A crop drone makes its droplets by throwing liquid off a spinning disc, and this is that disc. It must give 150 to 300 µm drops at 7.5 L/min from a motor good for 0.2 N m, and survive 15,000 rpm with less flow.

Heights are from its underside, where an M5 nut clamps it. The shaft is 5 mm with a flat 2 mm from its axis, and has a 6 mm shoulder at 9 mm. Liquid falls from a 23 mm outlet at 18 mm. A cone with a 28 mm bore is welded on and covers the disc: its underside is flat at 11 mm out to 32 mm radius, then falls to 4.7 mm at 42 mm radius and stays there to its 45 mm edge. The liquids are farm chemicals; 40,000 discs are needed yearly.

While single drops leave the rim, their size follows d = 3.8/ω × √(σ/ρD). By that formula a 90 mm disc gives 150 µm at 6,850 rpm, and throwing 0.125 kg/s from its rim then takes 0.18 N m. A 100 mm disc would need 0.21 N m for the same drops, more than the motor has.

At 7.5 L/min, though, the liquid leaves the rim in threads and sheets, where the formula no longer holds. The drops may be coarser, and at full flow 0.2 N m turns the disc no faster than about 7,500 rpm. So the 150 µm is unproven until a disc has sprayed at full flow and its drops have been measured.

At 15,000 rpm the rim runs at 71 m/s. Stress at the bore is about 7 MPa, small for glass-filled PPS, which also resists the chemicals. Injection moulding forms all the fine features in one shot.

The plate is 2.5 mm thick. Twelve vanes, from 13 to 31 mm radius, bring the liquid up to speed. Their tops lie at 11 mm and carry the cone; a small nose at each inner end stands 1.5 mm higher and centres its bore. Near the rim, 36 teeth break up the film. They end 0.2 mm under the cone.

The hub is 9 mm high, to match the shaft's shoulder, and its D-shaped bore takes the torque.

The model, in CadQuery:

```python
"""Spray disc. Vanes carry the liquid from the well to a ring of teeth that break it up. The underside lies at z = -243."""

import cadquery as cq

DRAFT = 1
DISC_Z = -243
DISC_D = 90

top = DISC_Z + 2.5
base = cq.Workplane("XY", origin=(0, 0, DISC_Z))
deck = cq.Workplane("XY", origin=(0, 0, top))

disc = base.circle(DISC_D / 2).extrude(2.5, taper=DRAFT)
hub = deck.circle(11 / 2).extrude(DISC_Z + 9 - top, taper=DRAFT)

vanes = deck.polarArray(22, 0, 360, 12).rect(18, 1.8).extrude(DISC_Z + 11 - top, taper=DRAFT)
noses = deck.polarArray(12.9, 0, 360, 12).circle(2.4 / 2).extrude(DISC_Z + 12.5 - top, taper=DRAFT)  # the noses centre the cone

teeth = deck.polarArray(42.75, 0, 360, 36).rect(3.5, 2).extrude(2, taper=DRAFT)

well = (
    base.circle(5.1 / 2)
    .extrude(9)
    .intersect(cq.Workplane("XY").box(7.1, 10, 9, centered=False).translate((-5, -5, DISC_Z)))
)

result = disc.union(hub).union(vanes).union(noses).union(teeth).cut(well)
```
